The moving electrode cap of a spot welding gun sits on a straight shank. Above, the shank fits a 1:10 tapered socket, 15.75 mm at its mouth and 23 deep, and fills the first 20 of it; call that mouth zero. Below, the mouth of a standard cap (ISO 5821, 16 mm outside) lies at 113 mm. The cap's 1:10 taper is 12 mm wide at the mouth and 10 deep.

The shank presses with up to 6 kN along its axis and carries 10 kA for 0.3 s a spot, at 7% duty. A 6 mm tube with a 5 mm bore runs down inside it and sprays 4 l/min of water into the cap; the water returns around the tube. Caps are changed often and are prised off. It must pass close to car-body panels. 1,500 a year.

I cut it from drawn copper tube, 16 mm outside and 8 inside. The outside matches the cap, so nothing catches on the panel, and only the two 1:10 cones have to be turned.

The 8 mm bore leaves a 1 mm gap round the water tube. Its 22 mm² is close to the 20 mm² inside the tube, so the water runs about equally fast both ways, at 3.0 and 3.4 m/s. The narrow gap costs more pressure, about 0.12 bar over the shank's 141 mm against 0.045 in the tube, but both are small, and the wall keeps as much copper as possible.

The narrowest loaded place is the cap's mouth: 6,000 N on 63 mm² is 95 MPa, which hard CuCr1Zr takes easily.

The lower cone enters the cap by 8 of its 10 mm, so the cap wedges before it bottoms. The full diameter stops 2 mm short of the cap, and this gap takes the tool that prises it off. The upper cone runs on 2.5 mm beyond the socket's mouth, so that it can seat deeper as it wears.

The model, in OpenSCAD:

```openscad
// Straight shank, drawn upside down: z = 0 is the socket's mouth, and z runs down to the cap.

$fn = 96;

TIP_Z = -508;
HOLDER_Z = [-315, -180];
CAP_SIZE = [16, 20, 12, 10];  // ISO 5821: diameter, length, the taper's mouth and depth

// The 1:10 cone of ISO 5821, from 2 outside the cap's mouth at z to its small end.
function cap_taper(z) = [[CAP_SIZE[2] / 2 + 0.1, z - 2], [CAP_SIZE[2] / 2 - 0.4, z + 8]];

// The small end of a self-holding 1:10 electrode taper, ISO 1089: its gauge diameter and length.
function male_taper(taper) = [(taper[0] - taper[1] / 10) / 2, -taper[1]];

WATER_BORE = 8;
CONE_L = 60;
SHANK_TAPER = [15.75, 20];
SHANK_TOP = HOLDER_Z[0] - CONE_L;
SHANK_L = SHANK_TOP - TIP_Z - CAP_SIZE[1];

// Corners (radius, height). The shank runs its cone on to 2.5 outside the socket's mouth.
STRAIGHT_SHANK = [
    [WATER_BORE / 2, -SHANK_TAPER[1]],
    male_taper(SHANK_TAPER),
    [8, 2.5],
    [8, SHANK_L - 2],
    each cap_taper(SHANK_L),
    [WATER_BORE / 2, SHANK_L + 8]
];

rotate_extrude() polygon(STRAIGHT_SHANK);
```
